Design the floor of a box through which a press head moves up and down. It ties the box's two side walls together and frames the opening.

Datum: the press's centre line on the face of the upright plate; y is forward.

- The walls' outer faces are at x = -104 and x = 113. Their lower edges have M3 threads at x = -100 and 109, y = 18 and 82, for M3 x 16 screws from below; the threads are 9 mm deep.
- The box's front is at y = 100.
- The head fills x = ±94 near the upright plate, x = ±81 up to y = 84, and x = ±41 up to y = 91.
- The head is already on its rails when the floor is fitted, from the front.

It carries only its own weight and a careless hand. A second press mirrors this one and should use the same part. Total 120 a year.

Since the head is already in place, a closed frame could not be fitted. I make a U, open at the rear, that slides in from the front.

Its outline is 217 x 100 mm. The opening is 191 mm wide up to y = 87, then 100 mm wide up to y = 92.5, so the head has at least 1.5 mm all round. That leaves a narrow arm of 8.5 mm on one side and a front bar of 7.5 mm at the middle. A thickness of 10 mm keeps these slim sections stiff, and the screws still enter the walls by 6 mm.

The part is flat and has plain 3.4 mm holes without countersinks. Turned over, it serves the mirrored press.

Laser cutting from 6061 plate gives the outline cheaply. The holes are only a third of the thickness wide, so they are drilled. All corners have 1.5 mm radii; tumbling and anodising finish it.

CAD program (FreeCAD, mm):

```python
"""Bridge bottom. A frame, open at the rear, that the head passes through; turned over, it serves the mirrored press.

The origin is the brief's datum, but y points to the rear here, so forward sizes are negative. z = 0 is the underside.
"""

import FreeCAD as App
import Part
from FreeCAD import Vector

CLEAR = {3: 3.4, 4: 4.5, 5: 5.5, 6: 6.6}
SLIDE_W = 188
HEAD_W = 82
HEAD_Y = -91
HEAD_WING_Y = (-84, -68)
BRIDGE_IN, BRIDGE_OUT, BRIDGE_D = 104, 113, 100
BRIDGE_BOTTOM_T = 10
BRIDGE_T = 8
BRIDGE_SIDE_X = (BRIDGE_T / 2 - BRIDGE_IN, BRIDGE_OUT - BRIDGE_T / 2)  # counted outward
BRIDGE_SCREWS = [(x, y) for x in BRIDGE_SIDE_X for y in (-18, -82)]

FASCIA_W = BRIDGE_IN + BRIDGE_OUT

bottom = Part.makeBox(FASCIA_W, BRIDGE_D, BRIDGE_BOTTOM_T, Vector(-BRIDGE_IN, -BRIDGE_D, 0))
for width, depth in ((SLIDE_W + 3, 3 - HEAD_WING_Y[0]), (HEAD_W + 18, 1.5 - HEAD_Y)):
    bottom = bottom.cut(Part.makeBox(width, 2 * depth, BRIDGE_BOTTOM_T, Vector(-width / 2, -depth, 0)))

corners = [e for e in bottom.Edges if e.BoundBox.ZLength > BRIDGE_BOTTOM_T / 2]
bottom = bottom.makeFillet(1.5, corners)

for x, y in BRIDGE_SCREWS:
    bottom = bottom.cut(Part.makeCylinder(CLEAR[3] / 2, BRIDGE_BOTTOM_T, Vector(x, y, 0)))

result = bottom
Part.show(result)
```
